This shell carries a 28 kg, 250 A distribution board on a dry indoor wall, on four M8 bolts at 570 x 380 mm; 1,200 are needed a year. Measured in mm from the middle of its back (x up, z outward), it holds M6 studs at (215, ±90) and (-275, ±90) for the chassis, (131, 200) and (-99, 200) for the earth bar and (-175, 182) for a bond, and M5 studs at x = 131 and -71, y = -180 and -220. Removable plates 1.5 thick, outer faces at x = ±350, close its 508 x 120 ends on M4 screws at (y, z) = (±242, 35), (±242, 90), (0, 12) and (±205, 12); the front opening is 656 x 462, three hinge leaves 32 wide pass its edge at x = 0 and ±275, y = 231.5 to 234.5, and are welded to an 18 x 18 x 2 square tube that is welded in behind that rim, at y = 234.5 to 252.5, z = 100.5 to 118.5, and a latch cam sweeps under a 105 long keeper at y = -231, z = 114.5 to 117.5.

The ends come off, so back, sides and side rims can be one channel with no seam along its length. I cut it by laser from 1.5 mm DC01, fold it on the brake and powder coat it. No press tool is needed.

The channel is 697 mm long, so the two 1.5 mm plates bring it to 700. Flanges 22 mm deep turn in at each end and take clinch nuts for the M4 screws; their corners are mitred with a 1 mm gap.

The side rims are 23 mm wide, which leaves the 462 mm opening, and they turn down 9 mm to stiffen the long free edges. That lip is cut away for 32.2 mm at each hinge leaf, where the tube behind the rim takes the leaf's twist to the wall and end flanges. It would also reach down to z = 111, across the cam's path, so behind the keeper it gives way to a flat tab. The wall holes are 9.5 mm, which gives the M8 bolts 1.5 mm of play.

The model, in CadQuery:

```python
"""Box body. Back, sides and side rims with their lips in one channel. Origin: middle of the back's outside."""

import cadquery as cq

BOX_L, BOX_W, BOX_D = 700, 508, 120
SHEET, BEND_R = 1.5, 1.5  # thickness; inside radius of the bends
FOLD = SHEET + BEND_R  # outside radius of the bends
SEAM, RELIEF = 0.5, 1.5  # gap between flanges that meet; width of a bend relief
SIDE_RIM, END_RIM = 23, 22
RIM_LIP = 9  # along the opening the side rims are turned down so far
RIM_NOTCH = 3  # at each corner of the opening
BODY_L = BOX_L - 2 * SHEET
OPENING_X, OPENING_Y = BOX_L / 2 - END_RIM, BOX_W / 2 - SIDE_RIM
RIM_SEAT_Y = OPENING_Y + FOLD + SEAM  # the hinge leaves' notches and the reliefs reach past the lip's bend
END_FLANGE, MITRE_GAP = 22, 1  # the body's flanges behind the end plates
END_SCREW_IN = 12
END_SCREWS = [(s * (BOX_W / 2 - END_SCREW_IN), z) for s in (-1, 1) for z in (35, 90)]
END_SCREWS += [(y, END_SCREW_IN) for y in (-205, 0, 205)]
WALL_HOLE, WALL_PITCH = 9.5, (570, 380)  # for M8 wall bolts
KEEPER_L = 105
HINGE_XS = (-275, 0, 275)
LEAF_W = 32
LEAF_PLAY = 0.2
PAN_X = -30
PAN_STUD_PITCH = (490, 180)
LINK_LUG = 24
LINK_LUG_X, LINK_Y = 155, 200  # the supply's lug on the earth bar; at -y, the one on the neutral bar over the M5 studs
NEUTRAL_FIXING = 202
EARTH_FIXING = 230
NEUTRAL_AT = (LINK_LUG_X - LINK_LUG - NEUTRAL_FIXING / 2, -LINK_Y)
EARTH_AT = (LINK_LUG_X - LINK_LUG - EARTH_FIXING / 2, LINK_Y)
INSULATOR_SCREW_PITCH = 40
BOX_BOND_AT = (-175, 182)
CLINCH = {4: (5.4, 7.9, 2), 5: (6.4, 8.7, 2), 6: (8.7, 11, 4)}  # shank, body, high
SIDES = (-1, 1)


def folded(corners, thick=SHEET, radius=BEND_R):
    """Section of a bent strip whose middle runs through the corners; radius is the inside one."""
    path = [cq.Vector(*corner) for corner in corners]
    ways = [(b - a).normalized() for a, b in zip(path, path[1:])]
    left, right, rounds = [], [], []
    for point, a, b in zip(path, [ways[0], *ways], [*ways, ways[-1]]):
        mitre = cq.Vector(0, 0, 1).cross(a + b) * (thick / 2 / (1 + a.dot(b)))
        left.append(point + mitre)
        right.append(point - mitre)
        if turn := a.cross(b).z:
            rounds += [(left[-1], radius + thick * (turn < 0)), (right[-1], radius + thick * (turn > 0))]
    section = cq.Sketch().face(cq.Wire.makePolygon([*right, *left[::-1]], close=True))
    for corner, size in rounds:
        nearest = cq.selectors.NearestToPointSelector(corner.toTuple())
        section = section.reset().vertices(nearest).fillet(size)
    return section.reset()


def both_sides(half):
    """The corners of a symmetric section, from those of its right half."""
    return [(-u, v) for u, v in half[::-1]] + half


def grid(pitch, centre=(0, 0)):
    """The four corners of a rectangular hole pattern."""
    return [(centre[0] + i * pitch[0] / 2, centre[1] + j * pitch[1] / 2) for i in SIDES for j in SIDES]


PAN_STUDS = grid(PAN_STUD_PITCH, (PAN_X, 0))
EARTH_STUDS = [(EARTH_AT[0] + s * EARTH_FIXING / 2, EARTH_AT[1]) for s in SIDES]
INSULATOR_STUDS = grid((NEUTRAL_FIXING, INSULATOR_SCREW_PITCH), NEUTRAL_AT)

mid = SHEET / 2
channel = both_sides([(BOX_W / 2 - mid, mid), (BOX_W / 2 - mid, BOX_D - mid), (OPENING_Y, BOX_D - mid)])
lip = [(RIM_SEAT_Y, BOX_D - mid), (OPENING_Y + mid, BOX_D - mid), (OPENING_Y + mid, BOX_D - RIM_LIP)]
end_x, corner, flange_top = BODY_L / 2 - mid, FOLD + MITRE_GAP, BOX_D - RIM_LIP - MITRE_GAP

body = cq.Workplane("YZ").placeSketch(folded(channel)).extrude(BODY_L / 2, both=True)

# only the rims run on to the end plates
body = body.cut(
    cq.Workplane("XY")
    .rarray(BODY_L, 1, 2, 1)
    .box(2 * FOLD, BOX_W, flange_top + RELIEF, centered=(True, True, False))
)
back = both_sides([(end_x, mid), (end_x, END_FLANGE)])
body = body.union(cq.Workplane("XZ").placeSketch(folded(back)).extrude(BOX_W / 2 - corner, both=True))
for s in SIDES:
    wall = both_sides([(end_x, s * (BOX_W / 2 - mid)), (end_x, s * (BOX_W / 2 - END_FLANGE))])
    body = body.union(
        cq.Workplane("XY", origin=(0, 0, corner)).placeSketch(folded(wall)).extrude(flange_top - corner)
    )

# mitres
for s in SIDES:
    body = body.cut(
        cq.Workplane("XY")
        .rarray(BODY_L, 1, 2, 1)
        .box(2 * FOLD, 4 * END_FLANGE, MITRE_GAP)
        .rotate((0, 0, 0), (1, 0, 0), -s * 45)
        .translate((0, s * BOX_W / 2, 0))
    )

body = body.cut(
    cq.Workplane("YZ").pushPoints(END_SCREWS).circle(CLINCH[4][0] / 2).extrude(BOX_L / 2, both=True)
)

body = body.cut(
    cq.Workplane("XY", origin=(0, 0, BOX_D)).rect(2 * OPENING_X, 2 * RIM_SEAT_Y).extrude(-SHEET)
)
for s in SIDES:
    body = body.union(
        cq.Workplane("YZ")
        .placeSketch(folded([(s * y, z) for y, z in lip]))
        .extrude(OPENING_X - RIM_NOTCH, both=True)
    )
body = body.cut(
    cq.Workplane("XY", origin=(0, 0, BOX_D))
    .pushPoints([(x, RIM_SEAT_Y - SIDE_RIM / 2) for x in HINGE_XS])
    .rect(LEAF_W + LEAF_PLAY, SIDE_RIM)
    .moveTo(0, SIDE_RIM / 2 - RIM_SEAT_Y)
    .rect(KEEPER_L + 2 * RELIEF, SIDE_RIM)
    .extrude(-RIM_LIP)
)

# behind the keeper the rim stays flat, and the cam passes under it
body = body.union(
    cq.Workplane("XY", origin=(0, -RIM_SEAT_Y, BOX_D - SHEET))
    .box(KEEPER_L, RIM_SEAT_Y - OPENING_Y, SHEET, centered=(True, False, False))
)

body = (
    body.copyWorkplane(cq.Workplane("XY", origin=(0, 0, SHEET)))
    .pushPoints(grid(WALL_PITCH))
    .hole(WALL_HOLE)
    .pushPoints([*PAN_STUDS, *EARTH_STUDS, BOX_BOND_AT])
    .hole(6)
    .pushPoints(INSULATOR_STUDS)
    .hole(5)
)

result = body
```
